Two of these, one a side, hold up the front ends of seven shelves and a top sheet in a freezer rack whose sides must stay open to cold air. Measured from the rack's underside and front edge, the shelves' undersides are at 0 to 306 mm in steps of 51 mm, each with a flat side flange up to 15 mm above its underside; the top's flange hangs from 358 down to 344 mm. All these flanges lie in one plane on each side, and the next rack leaves 1.7 mm beside it. A drawer left hanging can put 155 N on one shelf's front edge, shared by both sides. The rack sees -80 °C, wet thawing and a 121 °C autoclave. Yearly need: 2,000.

With 1.7 mm of room beside the flanges, a flat strip does the job and a folded section has no space. I cut it by laser from 0.8 mm 304 stainless, which leaves 0.9 mm to the limit.

It is 25 mm wide to take two spot welds side by side at every level, 12 mm apart and 6.5 mm from the edges. They sit 7.5 mm up each shelf flange, about its middle, and 7.5 mm below the rack's top. One side's share of the load, 78 N over two 3 mm welds (14 mm²), is under 6 MPa of shear.

The strip is 355 mm tall and ends below the top sheet's bend. The upper front corner, which hands and sleeves pass, has a 6 mm radius; the others have 1 mm. Either face may lie outside, so one part serves both sides.

The part in FreeCAD (millimetres):

```python
"""Post, drawn lying flat: X runs back from the rack's front edge, Y up from its underside."""

import FreeCAD as App
import Part
from FreeCAD import Vector

THICK = 0.8
SPOT_D, SPOT_DEPTH = 3, 0.1  # the dent that a spot weld leaves
HEIGHT = 358
LEVELS, LEVEL_PITCH = 7, 51
POST_W, POST_H, POST_R, EDGE_R = 25, 355, 6, 1
POST_SPOTS, SPOT_Z = 12, 7.5  # pitch of the two welds at each level, and their height on the flange
LEVEL_Z = [i * LEVEL_PITCH for i in range(LEVELS)]
SPOT_ROWS = [z + SPOT_Z for z in LEVEL_Z] + [HEIGHT - SPOT_Z]


def corner_edges(shape, corners):
    """The upright edges that stand at the given (x, y) corners."""
    middles = [Vector(x, y, THICK / 2) for x, y in corners]
    return [e for e in shape.Edges if any(e.CenterOfMass.distanceToPoint(m) < 1e-4 for m in middles)]


post = Part.makeBox(POST_W, POST_H, THICK)
post = post.makeFillet(EDGE_R, corner_edges(post, [(0, 0), (POST_W, 0), (POST_W, POST_H)]))
post = post.makeFillet(POST_R, corner_edges(post, [(0, POST_H)]))

spots = [
    Part.makeCylinder(SPOT_D / 2, 2 * SPOT_DEPTH, Vector(x, z, face - SPOT_DEPTH))
    for z in SPOT_ROWS
    for face in (0, THICK)  # either face may lie outside
    for x in (POST_W / 2 - POST_SPOTS / 2, POST_W / 2 + POST_SPOTS / 2)
]

result = post.cut(Part.makeCompound(spots))
Part.show(result)
```
